The cart's control box is welded from 3 mm sheet and open on top, and rain can drip on it. Its lid comes off for service. I need whatever turns that open top into something a lid can seal on.

The mouth is 269 mm from back to front and 628 mm wide. At the back and front the walls are plain sheet edges. At the two sides the sheet is already turned outward by 31 mm, level with those edges. Each turned side has a 5.5 mm hole for a lid screw, halfway along and 22 mm out from the mouth. The lid uses M4 screws and a 3 mm foam gasket, squeezed to 2 mm. No screw may open a path into the box. Nothing may narrow the mouth, because the electrics drop in through it. 60 a year.

Four welded walls never end in one plane, so a flat frame goes on top of them and becomes the gasket's seat. It is a single piece of 3.04 mm S235, laser-cut, seal-welded all round, then tapped and painted. Cut in one piece, it has no joints under the foam.

Its opening equals the box's mouth. The border is 23 mm wide at back and front, and 31 mm at the sides to match the turned sheet.

Twelve M4 threads run round it, 9 mm in from the outer edge and at most 168 mm apart. All lie outside the box's walls, so water that follows a screw drips past the box. The middle one at each side stands over the hole in the turned sheet. There the seal weld must run along the mouth, inside the screws: a weld along the sheet's outer edge alone would let water creep from the hole between rim and sheet into the box. Threads in 3 mm of steel give about four turns, enough to squeeze foam. The corners are rounded to 3 mm.

The model, in FreeCAD:

```python
"""Box rim. It is seal-welded on the box's four walls, and gives the gasket one flat seat; the lid's screws lie outside the box.

x runs from the cart's middle towards the box's front, y runs across the box from its middle, and the rim's underside is at z = 0.
"""

import FreeCAD as App
import Part
from FreeCAD import Vector

T3 = 3.04
PANEL_X = 922
BOX_BACK = 650
BOX_Y = 314
BOX_LIP = 345
RIM_W = 23
RIM_XS = (BOX_BACK + T3 - RIM_W, PANEL_X + RIM_W)
FLANGE_SCREWS = [(sum(RIM_XS) / 2, s * (BOX_LIP - 9)) for s in (-1, 1)]
LID_SCREWS = [(x, k * (BOX_LIP - 9) / 2) for x in (RIM_XS[0] + 9, RIM_XS[1] - 9) for k in range(-2, 3)] + FLANGE_SCREWS


def rect(x0, x1, y0, y1, t, r):
    box = Part.makeBox(x1 - x0, y1 - y0, t, Vector(x0, y0, 0))
    return box.makeFillet(r, [e for e in box.Edges if e.BoundBox.ZLength > t / 2])


def pierce(plate, d, points, t):
    return plate.cut([Part.makeCylinder(d / 2, t, Vector(x, y, 0)) for x, y in points])


t = T3
d = 4

border = rect(*RIM_XS, -BOX_LIP, BOX_LIP, t, r=3)
border = border.cut(rect(BOX_BACK + T3, PANEL_X, -BOX_Y, BOX_Y, t, r=3))
border = pierce(border, d, LID_SCREWS, t)

result = border
Part.show(result)
```
